- Adjustable throttle that slows an air piston near the end of its stroke.
- Works in a stepped hole; depths are from the cap's outer face: 10 mm bore from 5.4 to 18, M8 × 1 thread from 18 to 29, 7 mm room to 33.
- Air enters the room from the side, 29 to 32 deep, and leaves by a 4 mm hole in the same axis, whose edge is 33.5 deep.
- Must go from shut to fully open in about four turns, set from outside with a screwdriver.
- A circlip, inner face 2.5 deep, is the outer stop. The needle must still be sealed there.
- Seal: 7 × 1.5 O-ring. Air 9 bar, damp.
- 1,500 a year.

With a 1 mm pitch, four turns move the needle 4 mm. A cone from 5.5 to 2.5 over 6 mm shuts the 4 mm hole when it reaches 4 mm across, and has left the hole altogether at the circlip, so the flow changes gradually between.

The head is 9.9 in the 10 mm bore. Its O-ring groove, 7.5 at the root, squeezes the ring by 17%. The groove starts 4 mm from the outer end, so at the circlip the ring is 6.5 deep, still inside the bore. The M8 × 1 thread is 10 long and keeps 5 mm engaged there; air pushes on the head with only 71 N.

I turn it from 303 stainless bar, which cuts freely and does not rust in damp air. A slot 1.5 wide and deep takes the screwdriver.

CAD program (CadQuery, mm):

```python
"""Cushion needle. Its slotted end is z = 0."""

import cadquery as cq

NEEDLE_D = 10
NEEDLE_THREAD = 8
NEEDLE_PLAY = 0.1
NEEDLE_HEAD = 9
NEEDLE_GROOVE = (7.5, 4, 6)
NEEDLE_SLOT = (1.5, 1.5)
NEEDLE_NECK = (6.5, 11)
NEEDLE_STEM = (5.5, 24)
NEEDLE_TIP = (2.5, 30)
NEEDLE_SCREW_L = 21
BREAK = 0.5


def turned(*points):
    """A solid of revolution about z through (diameter, z) points."""
    return (
        cq.Workplane("XZ")
        .polyline([(d / 2, z) for d, z in points])
        .close()
        .revolve(360, (0, 0, 0), (0, 1, 0))
    )


head, (root, start, end) = NEEDLE_D - NEEDLE_PLAY, NEEDLE_GROOVE
(neck_d, neck), (stem_d, stem), (tip_d, tip) = NEEDLE_NECK, NEEDLE_STEM, NEEDLE_TIP
needle = turned(
    (0, 0), (head, 0), (head, -start), (root, -start), (root, -end), (head, -end),
    (head, BREAK - NEEDLE_HEAD), (head - 2 * BREAK, -NEEDLE_HEAD), (neck_d, -NEEDLE_HEAD), (neck_d, -neck),
    (NEEDLE_THREAD, -neck), (NEEDLE_THREAD, BREAK - NEEDLE_SCREW_L),
    (NEEDLE_THREAD - 2 * BREAK, -NEEDLE_SCREW_L), (stem_d, -NEEDLE_SCREW_L),
    (stem_d, -stem), (tip_d, -tip), (0, -tip),
).cut(cq.Workplane("XY").box(NEEDLE_D, NEEDLE_SLOT[0], 2 * NEEDLE_SLOT[1]))

result = needle
```
